Heat from a controller chip has to cross into the heat sink above it, and this part fills the joint.

- The chip's metal lid is flat and 24 mm square. The sink's underside is flat and larger than the lid.
- The sink floats on springs that press it down with 27 N in all, so the joint's thickness is open.
- 10 W passes through. The joint may cost at most 3 K.
- The lid may reach 105 °C.
- The part must stay on the sink while the sink is lowered onto the chip, and must need no curing or metering on the line.
- Annual need: 10,000.

Grease would make a thinner joint, but it has to be metered and can smear as the sink goes down. A sheet of ceramic-filled silicone, tacky enough to stay on the sink, avoids both and bears 105 °C.

It covers the whole lid, 24 x 24 mm, because any smaller area raises the loss in proportion. At 0.3 mm and 3 W/m K, the drop is 10 x 0.0003 / (3 x 0.000576) = 1.7 K. A 0.6 mm sheet would take 3.5 K and miss the limit. The springs press it with 27 / 576 = 0.05 MPa.

The outline is plain, with 1 mm corner radii, so that a steel-rule die can cut it.

The part in FreeCAD (millimetres):

```python
"""Thermal pad."""

import FreeCAD as App
import Part
from FreeCAD import Vector

CHIP_LID = 24
PAD_T, PAD_R = 0.3, 1

pad = Part.makeBox(CHIP_LID, CHIP_LID, PAD_T, Vector(-CHIP_LID / 2, -CHIP_LID / 2, 0))
corners = [e for e in pad.Edges if abs(e.tangentAt(e.FirstParameter).z) > 0.99]
result = pad.makeFillet(PAD_R, corners)

Part.show(result)
```
